Four loose cross ribs have to become a stiff frame that a child can build and take apart. This part runs along the centre line and holds them upright and down. In mm, x forward, z from the floor:

- Ribs, 3 thick, at x = -13.5, 21, 40 and 62, with tops at z = 78.7, 82.3, 75.1 and 64.5. Each is slotted from above through half its height over the base.
- Base: top at z = 47, 3 thick, with holes for M3 x 12 screws, each with a captive washer 0.4 thick, from below at x = -21.5 and 72.
- The thorax cover's inner face lies on a line from z = 76.9 at x = 33 to 72.7 at x = 53.
- The head cover's lies on a line from 67.3 at x = 53 to 60.4 at x = 79. It is 1.5 thick, with a lengthwise slot 7 x 3 at x = 69.5.
- A circuit board starts at x = -29, going back. The wing covers' underside is at z = 77.2 there and rises forward.
- Lifting by the covers pulls with 4 N.

Laser-cut 3 mm MDF suits a part that is all slots and edges. Four half laps from below, 8.8 to 17.6 mm deep, straddle the ribs. They are 3.3 mm wide with flared mouths, so the spine drops over all four at once.

Two screws then pull it to the base, and the ribs with it. Each T-slot holds a square nut 5 mm up, in a pocket 5.4 mm wide. That is 0.1 mm tight on a full 5.5 mm nut, which stays put while the screw is found. But DIN 562 allows nuts down to 5.2 mm, and those lie 0.2 mm loose and can fall out. A pocket of 5.1 mm would hold them, but would be 0.4 mm tight on a full nut and could split the MDF. So the kit brings adhesive tape, to lay over each pocket until the screw has caught its nut. The slot is 9.5 mm deep; the screw reaches about 8.6.

The top edge follows the thorax cover from x = 33 to 53, steps down, and follows the head cover to x = 79. Both covers lie along it and can't rock on their ribs. A barbed tab at x = 69.5 holds the head cover. Behind x = 33 the edge stays clear of the wing covers, and the tail ends at x = -28, 1 mm from the board.

The part in build123d (millimetres):

```python
"""Spine. Lies flat, with the height as its y. It holds the four ribs upright and down, and the thorax and head covers lie along it, so that they can't swing."""

import math
from typing import NamedTuple
from build123d import *

SHEET = 3  # MDF
FOAM = 1.5  # EVA
PLAY = 0.3  # of a rib in its half lap, and of a nut's height in its pocket
M3_HOLE = 3.2
LEAD_IN = 0.8  # of the half laps
BASE_Z = 44  # the base's underside
DECK = BASE_Z + SHEET
NUT_W, NUT_H = 5.5, 1.8  # DIN 562 M3
NUT_GRIP = 0.1  # a full 5.5 nut is pushed into its pocket, and stays there until its screw comes; tape holds a narrower one
NUT_SEAT, T_SLOT = 5, 9.5  # from the base: the nut's face, and the slot's end
FRAME_SCREW_X, NOSE_SCREW_X = -21.5, 72  # the spine's rear and front screws
REAR_RIB_X, WING_RIB_X, THORAX_RIB_X, HEAD_RIB_X = -13.5, 21, 40, 62
SPINE_FROM, SPINE_TO = FRAME_SCREW_X - 6.5, NOSE_SCREW_X + 7
SPINE_BACK, SPINE_STEP_X = [(SPINE_FROM, 66), (-19, 75)], (33, 53)  # its top behind the thorax cover, and from where to where it carries that cover
TAB_W, TAB_HEAD, BARB = 7, 2.6, 0.8  # the foam's slots have no play, and stretch over the barbs
PINCH = 0.4  # the barbs squeeze the foam onto its seat
SPINE_TAB_X = 69.5


class Roll(NamedTuple):
    """The cylinder that a cover's outer face follows. It crosses the centre plane at (x, z), rises forward by pitch degrees, and has its axis at y."""

    x: float
    z: float
    radius: float
    pitch: float
    y: float = 0

    @property
    def plane(self):
        return Plane((self.x, 0, self.z), x_dir=(cos(self.pitch), 0, sin(self.pitch)), z_dir=(-sin(self.pitch), 0, cos(self.pitch)))

    @property
    def drop(self):
        return math.sqrt(self.radius**2 - self.y**2)

    def height(self, x, y, depth=FOAM):
        rise = math.sqrt((self.radius - depth) ** 2 - (y - self.y) ** 2) - self.drop
        return self.z + (x - self.x) * tan(self.pitch) + rise / cos(self.pitch)

    def normal(self, y):
        across = (y - self.y) / (self.radius - FOAM / 2)
        return self.plane.y_dir * across + self.plane.z_dir * math.sqrt(1 - across**2)


WING = Roll(x=WING_RIB_X, z=84, radius=100, pitch=6, y=-14)
THORAX = Roll(x=THORAX_RIB_X, z=77, radius=64, pitch=-12)
HEAD_BAND = Roll(x=HEAD_RIB_X, z=66.5, radius=66, pitch=-15)
SIDES = (1, -1)


def cos(degrees):
    return math.cos(math.radians(degrees))


def sin(degrees):
    return math.sin(math.radians(degrees))


def tan(degrees):
    return math.tan(math.radians(degrees))


def outline(points):
    """A closed outline; a point with a third number is reached by an arc of that radius, which bulges left if it is positive."""
    with BuildSketch() as sketch:
        with BuildLine():
            for start, end in zip(points, points[1:] + points[:1]):
                if len(end) == 3:
                    RadiusArc(start[:2], end[:2], end[2])
                else:
                    Line(start[:2], end)
        make_face()
    return sketch.sketch


def both_sides(points):
    """The whole of an outline whose half, from centre line to centre line, is given."""
    back = [(a[0], -a[1], *b[2:]) for a, b in zip(points[-2::-1], points[:0:-1])]
    return [back[-1], *points[1:], *back[:-1]]


def tab(lean=0):
    """A barbed tab that stands on the x axis and passes foam which leans across it."""
    neck = FOAM / cos(lean) + SHEET * tan(lean) - PINCH
    with BuildSketch() as sketch:
        with BuildLine():
            Polyline((0, -2), (TAB_W / 2, -2), (TAB_W / 2, neck), (TAB_W / 2 + BARB, neck), (TAB_W / 2 - BARB, neck + TAB_HEAD), (0, neck + TAB_HEAD))
            mirror(about=Plane.YZ)
        make_face()
        fillet(sketch.vertices().group_by(Axis.Y)[-1].filter_by(lambda v: abs(v.X) > 1), 1.5)
    return sketch.sketch


def half_lap(depth):
    """Runs to +y from its mouth on the x axis."""
    half, mouth = (SHEET + PLAY) / 2, (SHEET + PLAY) / 2 + LEAD_IN
    return outline(both_sides([(depth, 0), (depth, half), (LEAD_IN, half), (0, mouth), (-1, mouth), (-1, 0)])).rotate(Axis.Z, 90)


def t_slot():
    """Runs to +y from an edge on the x axis, and takes an M3 screw with its square nut (DIN 562)."""
    with BuildSketch() as sketch:
        Rectangle(M3_HOLE, T_SLOT, align=(Align.CENTER, Align.MIN))
        with Locations((0, NUT_SEAT)):
            Rectangle(NUT_W - NUT_GRIP, NUT_H + PLAY, align=(Align.CENTER, Align.MIN))
    return sketch.sketch


def rib_top(roll, x, y):
    """Where a rib at x meets its cover."""
    return min(roll.height(x + side * SHEET / 2, y) for side in SIDES) - 0.03


def spine_lap(roll, x):
    """The spine and the rib at x are each slotted through half of that rib's height."""
    return (rib_top(roll, x, 0) - DECK) / 2


def across(x):
    return Location(Plane.YZ.offset(x - SHEET / 2))


def top(roll, x):
    return x, roll.height(x, SHEET / 2) - 0.03

with BuildPart() as spine:
    with BuildSketch():
        add(outline([(SPINE_FROM, DECK), (SPINE_TO, DECK), top(HEAD_BAND, SPINE_TO), top(HEAD_BAND, SPINE_STEP_X[1]),
                     *[top(THORAX, x) for x in SPINE_STEP_X[::-1]], *SPINE_BACK[::-1]]))
        with Locations(Pos(top(HEAD_BAND, SPINE_TAB_X)) * Rot(Z=HEAD_BAND.pitch)):
            add(tab())
        for roll, x in ((WING, REAR_RIB_X), (WING, WING_RIB_X), (THORAX, THORAX_RIB_X), (HEAD_BAND, HEAD_RIB_X)):
            with Locations((x, DECK)):
                add(half_lap(spine_lap(roll, x)), mode=Mode.SUBTRACT)
        with Locations((FRAME_SCREW_X, DECK), (NOSE_SCREW_X, DECK)):
            add(t_slot(), mode=Mode.SUBTRACT)
    extrude(amount=SHEET)

result = spine.part
```
